This plate holds the outer bearing of a stub axle in the side of a skid-steered robot. Take the axle's centre as datum. The top of the lower frame tube is 73.5 mm below it and the underside of the upper tube 181 mm above. Both tubes are steel and 25 mm deep.

The bearing is a bought flange unit, 95 mm square, with four M10 bolts on a 70 mm square. It sits on the inboard face. The axle is 25 mm in diameter and passes through.

Over a rut the bearing pushes up with 4.1 kN, 16 mm inboard of its mounting face. When the robot turns on the spot, the tyre's scrub pushes along the axle with 450 N, in either direction. The plate gets wet and muddy. 80 a year.

The upward load acts 18.5 mm inboard of the plate's middle and tips it with 4,100 × 0.0185 = 76 N m. The tubes, 254.5 mm apart, hold that with 298 N each, and the sideways push adds 130 N at the upper one. The weakest section is at a 40 mm hole, 86 mm below the upper tube, where 48 mm of width is left. There 428 × 0.086 = 37 N m gives 185 MPa at 5 mm thick. S235 yields at 235, and at 4 mm it would be over 280.

It is laser-cut and welded to both tubes. The foot is 110 mm wide, to carry the whole bearing flange. Above the bearing the plate narrows to 40 mm, because the upper tube only steadies it. The axle hole clears the shaft by 4.5 mm all round, and the bolt holes are 11 mm. The 40 mm hole saves 50 g.

The model, in CadQuery:

```python
"""Outer bearing plate."""

import cadquery as cq

M10_CLEAR = 11  # clearance drill
BELLY_Z, DECK_Z = 140, 450
PANEL_T, DECK_T = 1.5, 2
GASKET_GAP = 2
TUBE = 25
FRAME_Z0, FRAME_Z1 = BELLY_Z + PANEL_T, DECK_Z - DECK_T - GASKET_GAP
SILL_Z, HEAD_Z = FRAME_Z0 + TUBE, FRAME_Z1 - TUBE  # top of the lower tubes, underside of the upper ones
PLATE_T = 5
TYRE_D = 480
AXLE_Z = TYRE_D / 2
UCF_PITCH = 70
UCF_HOLES = [(i * UCF_PITCH / 2, j * UCF_PITCH / 2) for i in (-1, 1) for j in (-1, 1)]
BEARING_PLATE_W, BEARING_PLATE_TOP_W, AXLE_HOLE = 110, 40, 34  # the hole clears the 25 mm axle


def bearing_plate(top_at):
    """About the axle; it stands on a lower tube and narrows to an upper one, top_at along the robot."""
    low, high, half, top = SILL_Z - AXLE_Z, HEAD_Z - AXLE_Z, BEARING_PLATE_W / 2, BEARING_PLATE_TOP_W / 2
    return (
        cq.Workplane("XY")
        .polyline([(-half, low), (half, low), (half, half), (top_at + top, high), (top_at - top, high), (-half, half)])
        .close()
        .extrude(PLATE_T)
        .edges("|Z")
        .filter(lambda e: abs(e.Center().y - half) < 0.01)
        .fillet(30)
        .faces(">Z")
        .workplane(origin=(0, 0, 0))
        .pushPoints([(0, 0)])
        .hole(AXLE_HOLE)
        .pushPoints(UCF_HOLES)
        .hole(M10_CLEAR)
        .pushPoints([(top_at / 3, 95)])
        .hole(BEARING_PLATE_TOP_W)
    )


result = bearing_plate(0)
```
